- Carries a robot arm's shoulder drive on a steel table and houses its wiring. Dry workshop; 500 a year.
- Datum: shoulder axis and table top; x to the rear.
- Table: four M8 on a 125 mm square; 6 mm dowels at x −46, y ±65.
- Drive, from above: Ø113.92 rim at z 126, twelve M4 on Ø102, 4 mm pin at y 51. Its Ø88 boss and motor hang to z 20, plugs to x 42.
- Covers: Ø125.6 × 2 below, M4 on Ø114; 87 × 148 at x 139, M4 at y ±38, z 12.5 and 149.
- Conduit sleeve: Ø35.92, x 109, z 132 to 155; M5 set screw at z 137.5.
- Stop pins: Ø13.9 with M8 ends, x 106, y ±31.5, 32 deep from z 155. Each takes 31 kN sideways, 12 mm higher.
- Inside: battery board, M3 at y ±27, z 96; cells, M3 at x 97 and 121, y 4; two M4 earths.
- The arm sweeps above z 158.

The drive, the stops and the table must stay in line under a 31 kN blow, so column, foot and wiring box are one piece, milled from a 6061-T6 block from four sides and anodised. The anodic film insulates, so a 10 mm spot round each M4 earth is masked and stays bare.

The Ø131 column leaves 8.5 mm round the drive's Ø114 seat, on a shelf 36 mm thick. At the rear the box's inside cuts into the column and leaves 5 mm, from z 126 to 132. The motor hangs through the shelf into a Ø104 room. A cross 68 mm wide and 1.5 mm deep is relieved under the foot, so it stands on four corner pads by the bolts.

The box has 6 mm side walls. Its roof is 23 mm thick, but each stop pin needs 32 mm of seat and 10 mm of thread, so a 42 mm ledge is left under each. The box is milled from the rear, 77 mm deep; its 11 mm corners allow a stout cutter. A 40 × 44 mm opening lets the motor's leads through from the column.

The part in CadQuery (millimetres):

```python
"""Base."""

import math
import cadquery as cq


def ring(r, count, start=0.0):
    """Points evenly spaced on a circle about the origin."""
    turns = [math.radians(start + 360 * k / count) for k in range(count)]
    return [(r * math.cos(a), r * math.sin(a)) for a in turns]


def pairs(xs, y):
    """Points on both sides of the centre line."""
    return [(x, side * y) for x in xs for side in (-1, 1)]


HOME_MARK_W = 3
PITCH = {3: 0.5, 4: 0.7, 5: 0.8, 6: 1.0, 8: 1.25}
CLEAR = {3: 3.4, 4: 4.5, 5: 5.5, 6: 6.6, 8: 9}
RUN_OUT = 3  # pitches of drilled hole under a blind thread
LEAD_IN = 0.5
WAVE_25_OUTER_CIRCLE = 102
RING_SCREWS = 12
FOOT_W, FOOT_H, FOOT_R, FOOT_BLEND = 150, 16, 10, 3
RELIEF_W, RELIEF_H = 68, 1.5
SPOT_FROM, SPOT_H, SPOT_R = 52, 0.5, 10.5
FOOT_BOLTS = pairs((-62.5, 62.5), 62.5)
DOWELS, DOWEL_D = pairs((-46,), 65), 6
EDGE_HOLE_Y, EDGE_HOLE_Z, EDGE_HOLE_L = 23, 8.5, 6
COLUMN_D, BASE_Z, BASE_CHAMFER = 131, 155, 1
BOX_W, BOX_X, BOX_Z, BOX_NOOK = 87, 139, 7, 3.5
BOX_BLEND = 10.5  # between column and box
ROOM_W, ROOM_X, ROOM_Z, ROOM_R = 75, 62, (13, 132), 11  # the box's inside
LEDGE_X, LEDGE_Z, LEDGE_GAP = 121, 113, 44  # a ledge under each side of the roof anchors a stop
PASS_W, PASS_X, PASS_Z = 40, 46, (20, 64)  # cable way into the column
SHELF_Z, SHELF_H, SHELF_D, MOTOR_ROOM_D = 126, 36, 92, 104
FLANGE_D = 114
FLANGE_PIN = [(0, WAVE_25_OUTER_CIRCLE / 2)]
PIN_HOLE_D, PIN_HOLE_L = 4.3, 7
BOTTOM_D, BOTTOM_SCREWS = 126, ring(57, 4, 45)
BASE_FITTING_X = 109
BUSH_D = 36
BUSH_L = BASE_Z - ROOM_Z[1]
BUSH_SCREW = 5
BUSH_SCREW_Z = 137.5
POSTS = pairs((106,), 31.5)
SHOULDER_PIN_D, SHOULDER_PIN_SUNK, SHOULDER_PIN_THREAD = 14, 32, 8  # each post is a cap over such a pin
BASE_MARK_H = 1.5  # a groove in the column's top, under the inner arm's notch
HOLDER_AT, HOLDER_SCREW_X = (BASE_FITTING_X, 4), 12  # the cells lie on the box's floor, right behind the panel
BOARD_Z, BOARD_SCREW_Y, EARTH_SCREWS = 96, 27, [(29, 36), (-29, 36)]
PANEL_SCREWS = [(y, z) for z in (12.5, 149) for y in (-38, 38)]
CENTRE = [(0, 0)]
UP = (True, True, False)
REARWARD = (False, True, False)


def facing(z, up):
    """A face at height z, into which holes go upward or downward."""
    return cq.Plane((0, 0, z), (1, 0, 0), (0, 0, -1 if up else 1))


def rear_face(x):
    """A face that looks to the rear; its points are (y, z)."""
    return cq.Plane((x, 0, 0), (0, 1, 0), (1, 0, 0))


def spots(body, face, points):
    """Places on a face; a face that looks down keeps the points' x and y."""
    flip = -1 if face.zDir.z < -0.5 else 1
    return body.copyWorkplane(cq.Workplane(face)).pushPoints([(x, flip * y) for x, y in points])


def sink(body, face, points, d, depth, lead=0.0):
    """Round holes into a face, with a lead-in if a part slides in."""
    places = spots(body, face, points)
    if lead:
        return places.cskHole(d, d + 2 * lead, 90, depth)
    return places.hole(d, depth)


def tap(body, face, points, d, depth):
    """Blind threads, with the tap drill's run-out."""
    body = sink(body, face, points, d, depth)
    return sink(body, face, points, d - PITCH[d], depth + RUN_OUT * PITCH[d])


def column():
    return (
        cq.Workplane("XY")
        .circle(COLUMN_D / 2)
        .extrude(BASE_Z)
        .union(cq.Workplane("XY").box(BOX_X, BOX_W, BASE_Z, centered=REARWARD))
        .edges("|Z and (not >X)")
        .fillet(BOX_BLEND)
    )


def foot():
    """Outline of foot and box, over the full height."""
    nooks = cq.selectors.BoxSelector(
        (FOOT_W / 2 - 1, -BOX_W / 2 - 1, 1), (FOOT_W / 2 + 1, BOX_W / 2 + 1, BASE_Z - 1)
    )
    return (
        cq.Workplane("XY")
        .box(FOOT_W, FOOT_W, BASE_Z, centered=UP)
        .edges("|Z")
        .fillet(FOOT_R)
        .union(cq.Workplane("XY").box(BOX_X, BOX_W, BASE_Z, centered=REARWARD))
        .edges(nooks)
        .fillet(BOX_NOOK)
    )


def foot_spots():
    """The four machined seats of the foot bolts, open to the foot's edges."""
    return (
        cq.Workplane("XY", origin=(0, 0, FOOT_H - SPOT_H))
        .rarray(2 * SPOT_FROM + 50, 2 * SPOT_FROM + 50, 2, 2)
        .rect(50, 50)
        .extrude(SPOT_H)
        .edges("|Z")
        .fillet(SPOT_R)
    )


def room(x, length, width, heights):
    return (
        cq.Workplane("XY")
        .box(length, width, heights[1] - heights[0], centered=REARWARD)
        .edges("|X")
        .fillet(ROOM_R)
        .translate((x, 0, heights[0]))
    )


FRONT_EDGE = cq.Plane((-FOOT_W / 2, 0, EDGE_HOLE_Z), (0, 1, 0), (-1, 0, 0))
EDGE_HOLES = [(-EDGE_HOLE_Y, 0), (EDGE_HOLE_Y, 0)]
WALL_SCREWS = [(side * BOARD_SCREW_Y, BOARD_Z) for side in (-1, 1)]
FLOOR_SCREWS = [(HOLDER_AT[0] + side * HOLDER_SCREW_X, HOLDER_AT[1]) for side in (-1, 1)]  # driven through the fitting's bore
SHELF_SCREWS = ring(WAVE_25_OUTER_CIRCLE / 2, RING_SCREWS, 15)

column_root = cq.selectors.BoxSelector(
    (-FOOT_W / 2, -FOOT_W / 2, FOOT_H - 0.01), (BOX_X - 1, FOOT_W / 2, FOOT_H + 0.01)
)
p = (
    cq.Workplane("XY")
    .box(4 * FOOT_W, 4 * FOOT_W, FOOT_H, centered=UP)
    .union(column())
    .edges(column_root)
    .fillet(FOOT_BLEND)
    .faces(">Z")
    .edges("not >X")
    .chamfer(BASE_CHAMFER)
    .intersect(foot())
    .cut(cq.Workplane("XY").box(BOX_X, FOOT_W, BOX_Z, centered=REARWARD).translate((FOOT_W / 2, 0, 0)))
)
# the foot stands on four corner pads
p = (
    p.cut(cq.Workplane("XY").box(FOOT_W, RELIEF_W, RELIEF_H, centered=UP))
    .cut(cq.Workplane("XY").box(RELIEF_W, FOOT_W, RELIEF_H, centered=UP))
    .cut(foot_spots())
)
p = sink(p, facing(0, True), FOOT_BOLTS, CLEAR[8], FOOT_H)
p = sink(p, facing(0, True), DOWELS, DOWEL_D, FOOT_H)
p = tap(p, FRONT_EDGE, EDGE_HOLES, 4, EDGE_HOLE_L)
# column: the shoulder drive's seat above the shelf, motor room below it
p = sink(p, facing(BASE_Z, False), CENTRE, FLANGE_D, BASE_Z - SHELF_Z, LEAD_IN)
p = sink(p, facing(BASE_Z, False), CENTRE, SHELF_D, BASE_Z)
p = sink(p, facing(0, True), CENTRE, MOTOR_ROOM_D, SHELF_Z - SHELF_H)
p = sink(p, facing(0, True), CENTRE, BOTTOM_D, BOX_Z)
p = tap(p, facing(SHELF_Z, False), SHELF_SCREWS, 4, 9.5)
p = sink(p, facing(SHELF_Z, False), FLANGE_PIN, PIN_HOLE_D, PIN_HOLE_L)
p = tap(p, facing(BOX_Z, True), BOTTOM_SCREWS, 4, 10)
# box
p = (
    p.cut(room(LEDGE_X, BOX_X, ROOM_W, ROOM_Z))
    .cut(room(ROOM_X, BOX_X, ROOM_W, (ROOM_Z[0], LEDGE_Z)))
    .cut(room(ROOM_X, BOX_X, LEDGE_GAP, (LEDGE_Z - 2 * ROOM_R, ROOM_Z[1])))
    .cut(room(PASS_X, ROOM_X - PASS_X, PASS_W, PASS_Z))
)
p = tap(p, rear_face(BOX_X), PANEL_SCREWS, 4, 9)
p = tap(p, rear_face(ROOM_X), WALL_SCREWS, 3, 7.5)
p = tap(p, rear_face(ROOM_X), EARTH_SCREWS, 4, 8)
p = sink(p, facing(BOX_Z, True), FLOOR_SCREWS, 3, ROOM_Z[0] - BOX_Z)
p = sink(p, facing(BASE_Z, False), [(BASE_FITTING_X, 0)], BUSH_D, BUSH_L + ROOM_R / 2, LEAD_IN)
p = sink(p, rear_face(BOX_X), [(0, BUSH_SCREW_Z)], BUSH_SCREW, BOX_X - BASE_FITTING_X)
# the stop pins' seats, with a thread from each floor down
p = sink(p, facing(BASE_Z, False), POSTS, SHOULDER_PIN_D, SHOULDER_PIN_SUNK, LEAD_IN)
p = sink(p, facing(BASE_Z, False), POSTS, SHOULDER_PIN_THREAD, BASE_Z - LEDGE_Z + ROOM_R / 2)
p = p.cut(
    cq.Workplane("XY")
    .box(HOME_MARK_W, COLUMN_D - SHELF_D, BASE_MARK_H, centered=UP)
    .translate((0, COLUMN_D / 2, BASE_Z - BASE_MARK_H))
)

result = p
```
